In a UAV's cooling duct a tray carries the motor's speed controller, its capacitors and a video transmitter. Datum: y aft from the rear face of the frame ahead; x from the centreline, left positive.

- The frame ahead has a slot 18.2 × 3.2 mm at x −20.
- Behind, a foam cross wall stands from y 97 to 103. Its window is 80 mm wide, and the window's sill is level with the slot's lower side.
- Speed controller: 30 × 62 mm, 45 g, no screw holes, centred at (18, 54). It must come off for service.
- Capacitor bank: 34 × 16 mm, 10 g, at (18, 11).
- Transmitter: 36 mm square, 28 g, four M3 holes on a 30.5 mm square, centred at (−20, 42). Its lead comes up from below.
- Air should reach the underside of controller and transmitter.
- 3 g turns: 2.5 N in all.
- 600 a year.

With 2.5 N to carry, stiffness and fixing points matter more than strength. The tray is a rectangle of 3 mm birch plywood, 79.8 × 103 mm, laser-cut. One tab enters the frame's slot, and the rear end lies on the sill over the wall's full 6 mm, so two glue joints hold it without brackets.

The speed controller has no holes, so releasable cable ties hold it. They pass through four slots, 3 × 5.6 mm, close beside its edges. Under it a 16 × 48 mm window lets air in and still leaves a 7 mm seat all round.

The transmitter stands on spacers over four 3.4 mm holes. The 22 × 36 mm window between them passes its lead and gives air to its underside. The capacitors are taped on the solid strip ahead of the controller. A further window, 30 × 24 mm, lies behind the transmitter.

CAD program (OpenSCAD, mm):

```openscad
/* ESC tray. From a slot of the frame ahead to the sill of the cross wall's window.
y runs aft from the aircraft's nose: the frame's rear face, the brief's datum, is at y = 703. The tray's underside is at z = 0. */

$fn = 96;

PLY = 3;
PLAY = 0.2;
WALL = 6;
DUCT_Y = 800;
DUCT_WINDOW = [80, 22];
FRAME_Y = [501, 700];
TAB = 18;
CONTROLLER_HOLES = 30.5;
ESC_X = 18;
ESC_Y = 757;
VIDEO_AT = [-20, 745];
ESC = [30, 62, 8];
TIE = [3.6, 1.2];
TIES_Y = [739, 763];
CLEAR_M3 = 3.4;

y = FRAME_Y[1] + PLY;
half = DUCT_WINDOW[0] / 2 - PLAY / 2;

module window(wide, high, radius) {
    offset(r = radius)
        square([wide - 2 * radius, high - 2 * radius], center = true);
}

module outline() {
    translate([-half, y])
        square([2 * half, DUCT_Y + WALL - y]);
    translate([VIDEO_AT[0], y])
        square([TAB, 2 * PLY], center = true);
}

module holes() {
    translate(VIDEO_AT) {
        for (a = [-1, 1], b = [-1, 1])
            translate([a, b] * CONTROLLER_HOLES / 2)
                circle(d = CLEAR_M3);
        window(22, 36, 6);
    }
    translate([VIDEO_AT[0], DUCT_Y - 18])
        window(30, 24, 6);
    translate([ESC_X, ESC_Y])
        window(16, 48, 7);
    for (s = [1, -1], at = TIES_Y)
        translate([ESC_X + s * (ESC[0] / 2 + 1.4), at])
            window(3, TIE[0] + 2, 1);
}

linear_extrude(height = PLY)
    difference() {
        outline();
        holes();
    }
```
